Seat for the gear rack that lifts a robot's carriage. The rack runs up the front of a welded steel column, which is true only to 0.4 mm. Datum: the rack's lower end and its pitch line.

- Rack: module 3, 2,742.6 mm long. It reaches 26 mm behind the pitch line and stands 29 mm off its seat.
- Rack screws: 22 M8, 17 mm behind the pitch line, at 125 mm pitch from 58.8 mm. They reach 13 mm into the seat.
- Two 8 mm pins on the same line, at 121.3 and 2,621.3 mm, fix its place.
- Pinion: its teeth reach 3 mm past the pitch line and stand 1.5 mm deeper than the rack's underside.
- A carriage block passes 44 mm behind the pitch line.
- Load: 13 kN along the rack at peak.
- 60 a year.

The pinion decides the width. Its teeth run past the rack's underside, so the seat must stay behind them. A bar 30 mm wide, from 5 to 35 mm behind the pitch line, clears the tooth tips by 2 mm and the carriage block by 9. The threads then lie 3 mm off its middle.

It is S235 flat, sawn to the rack's length and welded to the column. Its face is ground afterwards, from 15 to 14.5 mm, to take out the column's error. That depth holds 13 mm of M8 thread.

Friction carries the load: at about 17 kN a screw and a friction of 0.15, each holds about 2.5 kN, so six of the 22 would do. The pins only fix the place. Their holes are reamed for a press fit, the first in the bare pad and the second through the fitted rack, so no length error has to be matched.

The part in CadQuery (millimetres):

```python
"""Lift rack pad.

x runs up from the rack's lower end. y = 0 is the pad's middle, 20 mm behind the pitch line, and +y points away from the pinion.
z = 0 is the face welded to the column; the rack sits on the top face.
"""

from math import pi
import cadquery as cq

LEAD_IN = 0.5
DOWEL_PRESS = 0.03
GRIND = 0.5  # one cut of the grinder, off a plate or pad whose face seats


def spaced(length, pitch):
    """As many places at this pitch as a length takes, centred on it."""
    count = int((length - pitch / 2) // pitch) + 1
    return [(length - (count - 1) * pitch) / 2 + k * pitch for k in range(count)]


PAD_T = 15 - GRIND
PIN_D = 8
RACK_MODULE = 3
RACK_HOLE_Y = 17
RACK_HOLE_PITCH = 125
RACK_PITCH = pi * RACK_MODULE
RACK_PAD_W, RACK_PAD_Y = 30, 20  # its middle, behind the pitch line
LIFT_RACK_TEETH = 291
LIFT_RACK_L = LIFT_RACK_TEETH * RACK_PITCH
LIFT_RACK_HOLES = [(x, RACK_HOLE_Y - RACK_PAD_Y) for x in spaced(LIFT_RACK_L, RACK_HOLE_PITCH)]
LIFT_RACK_PINS = [(LIFT_RACK_HOLES[k][0] + RACK_HOLE_PITCH / 2, RACK_HOLE_Y - RACK_PAD_Y) for k in (0, -2)]

screw = 8
pin_hole = PIN_D - DOWEL_PRESS

result = (
    cq.Workplane("XY")
    .box(LIFT_RACK_L, RACK_PAD_W, PAD_T, centered=(False, True, False))
    .faces(">Z")
    .workplane(origin=(0, 0, PAD_T))
    .pushPoints(LIFT_RACK_HOLES)
    .hole(screw)
    .pushPoints(LIFT_RACK_PINS)
    .cskHole(pin_hole, pin_hole + 2 * LEAD_IN, 90)
)
```
